Behind each instrument door of our switchgear, a piece is needed that stiffens the sheet between the cutouts and carries the door's wires. The door is 2.5 mm steel, 780 mm wide, and is powder coated. Nothing may show or pierce its front.

Measure x from the door's centre and heights from the floor. Between the rows of devices the back of the door is free from 1,868 to 1,949 mm. On the hinge side a column is free from x −364 to −264, down to 1,760.

A bundle of wires up to 18 mm thick crosses from the cabinet near the hinge, climbs at x −300 and then runs right at height 1,905, with a branch to each device. The door swings 110°, and that movement must not pull on the terminals. We build 1,000 doors a year.

The free space is a band with a column at its left end, so the piece is an angle with a leg. The angle is 44 mm high and runs from x −318 to 300, at heights 1,887 to 1,931. That leaves 18 mm or more to the devices above and below. The leg, 36 mm wide, follows the climbing wires down to 1,797.

It is punched and folded from 1.5 mm steel DC01, which spot welds to the door without a hole in its front and is powder coated with it. Spot welds leave dents, so the electrode on the front is a broad, flat one of copper, and what marks remain are ground flush before coating. The flange along the top, from x −270 on, stands 12.5 mm above the web. By itself it has 1.5 × 12.5³ / 12 = 244 mm⁴, against 44 × 2.5³ / 12 = 57 mm⁴ for the strip of door behind the angle.

Four bridges are pressed out of the sheet for cable ties, so no clips are needed. Three hold the level run. The fourth, on the leg, grips the bundle where it arrives from the hinge, so the swing of the door stops there and doesn't reach the terminals.

The part in CadQuery (millimetres):

```python
"""Door stiffener. An angle, spot welded behind the instrument door; the door's wires are tied to its bridges."""

from math import radians, tan
import cadquery as cq

FRAME_T = 2.5
DUCT_T = 1.5
TIE_BRIDGE = (30, 6, 5)
DOOR_Y = -35
TRUNK_Z, RISER_X = 1905, -300  # behind the instrument door
TIES = {"XY": [(x, TRUNK_Z) for x in (-140, 0, 140)], "ZY": [(RISER_X, TRUNK_Z - 80)]}


def bridge(side, t, plane, origin):
    """The outside (1) or the underside (-1) of a tie bridge."""
    length, width, height = TIE_BRIDGE
    half = (length + side * t * tan(radians(22.5))) / 2
    return (
        cq.Workplane(plane, origin=origin)
        .polyline([(-half, 0), (half, 0), (half - height, height), (height - half, height)])
        .close()
        .extrude(width / 2, both=True)
    )


back, low, high = DOOR_Y + FRAME_T, TRUNK_Z - 18, TRUNK_Z + 26

plate = (
    cq.Workplane("XZ", origin=(0, back, 0))
    .polyline([
        (RISER_X - 18, high - 6),
        (RISER_X - 18, low - 90),
        (RISER_X + 18, low - 90),
        (RISER_X + 18, low),
        (-RISER_X, low),
        (-RISER_X, high - 6),
    ])
    .close()
    .extrude(-DUCT_T)
)

# Folded sheet: the inside radius is one thickness
angle = (
    cq.Workplane("YZ", origin=(RISER_X + 30, 0, 0))
    .moveTo(back + 14, high)
    .lineTo(back + 2 * DUCT_T, high)
    .tangentArcPoint((back, high - 2 * DUCT_T), relative=False)
    .lineTo(back, low)
    .lineTo(back + DUCT_T, low)
    .lineTo(back + DUCT_T, high - 2 * DUCT_T)
    .tangentArcPoint((back + 2 * DUCT_T, high - DUCT_T), relative=False)
    .lineTo(back + 14, high - DUCT_T)
    .close()
    .extrude(-2 * RISER_X - 30)
)

part = plate.union(angle)

# the hollow behind each bridge lies one thickness lower and is a little shorter, so that the slopes keep their thickness
for plane, points in TIES.items():
    for x, z in points:
        part = part.union(bridge(1, DUCT_T, plane, (x, back + DUCT_T, z)))
        part = part.cut(bridge(-1, DUCT_T, plane, (x, back, z)))

result = part
```
